- Carries a drone's power distribution board across the body, above the battery and payload space.
- Datum: centre plane for y, aircraft x forward.
- Side plates stand at y = ±80 and are 2 mm thick, with foam behind them. Each has windows 17 mm long centred at x 103, 127, 151 and 175, with sills all at one height. The shelf is glued to both plates, and goes in before the body's two halves are joined.
- Board: 56 x 100 mm, centred at x 155, with mounting holes 28 x 92 mm apart. It stands on 5 mm spacers over knurled M2 inserts, 3 mm long, which need 3.2 mm holes.
- Load: board, plugs and lead ends, 0.2 kg at 2.5 g, so 5 N.
- Vented bay, damp at times. 400 a year.

Nothing here needs a third dimension, so the shelf is a flat piece cut from 3 mm ABS sheet. The thickness matches the inserts, which then hold over their full length. Their four 3.2 mm holes are drilled in a jig.

Two tabs on each side, 14 mm long, rest on the window sills at x 127 and 175. They place the shelf without brackets. The windows leave (17 - 14) / 2 = 1.5 mm of play at each end of a tab and don't keep it from lifting, so the glue holds the shelf there. The tabs reach y = 81.8, which leaves 0.2 mm to the foam behind the plates.

The shelf runs from x 120 to 186, so it supports the whole board hole pattern with room round it. As a beam 160 mm long it sees 5 N x 160 / 4 = 200 N mm, or 2 MPa over its 66 mm width, which is little for ABS. Two openings of 22 x 14 mm lie beside the board.

The part in build123d (millimetres):

```python
"""Shelf. Carries the distribution board; its tabs lie on the sills of the side plates' windows."""

from build123d import *

CUT = Mode.SUBTRACT
PLY_T = 3.0
INSERT_HOLE = 3.2
BAY_HALF = 80
WINDOW_XS = (103, 127, 151, 175)
POWER_BOARD = (56, 100, 28, 92)
POWER_BOARD_X = 155


def panel(u, v, radius=0.0, mode=Mode.ADD):
    """Adds the rectangle between two values of each coordinate to the open sketch."""
    size = abs(u[1] - u[0]), abs(v[1] - v[0])
    with Locations((sum(u) / 2, sum(v) / 2)):
        if radius:
            RectangleRounded(*size, radius, mode=mode)
        else:
            Rectangle(*size, mode=mode)


def outline(*corners):
    """A face through corners (u, v) or (u, v, radius)."""
    points = [c[:2] for c in corners]
    turning = sum(a[0] * b[1] - a[1] * b[0] for a, b in zip(points, points[1:] + points[:1]))
    with BuildSketch() as sketch:
        Polygon(*(points if turning > 0 else points[::-1]), align=None)
        for u, v, radius in (c for c in corners if len(c) == 3):
            fillet(sketch.vertices().sort_by_distance((u, v, 0))[0], radius)
    return sketch.face()


def twin(*corners):
    """The outline whose one side has these corners, and whose other side mirrors them."""
    return outline(*corners, *((u, -v, *r) for u, v, *r in reversed(corners)))


def both(half):
    return -half, half


def about(middle, size):
    return middle - size / 2, middle + size / 2


def plate(plan, thickness, windows=(), holes=()):
    """A flat piece: windows are (u, v, length, width, radius), holes (u, v, diameter)."""
    with BuildPart() as part:
        with BuildSketch():
            add(plan)
            for u, v, length, width, radius in windows:
                panel(about(u, length), about(v, width), radius, CUT)
            for u, v, d in holes:
                with Locations((u, v)):
                    Circle(d / 2, mode=CUT)
        extrude(amount=thickness)
    return part.part


def board_holes(board):
    return sorted({(u, v) for u in both(board[2] / 2) for v in both(board[3] / 2)})


first, last = WINDOW_XS[1], WINDOW_XS[-1]
tabs = [(x + dx, BAY_HALF + dy) for x in (first, last) for dx, dy in ((-7, -0.2), (-7, 1.8), (7, 1.8), (7, -0.2))]
windows = [(WINDOW_XS[2], v, 22, 14, 2) for v in both(66)]
holes = [(POWER_BOARD_X + u, v, INSERT_HOLE) for u, v in board_holes(POWER_BOARD)]

result = plate(twin(*tabs[1:], (last + 11, BAY_HALF - 0.2, 2)), PLY_T, windows, holes)
```
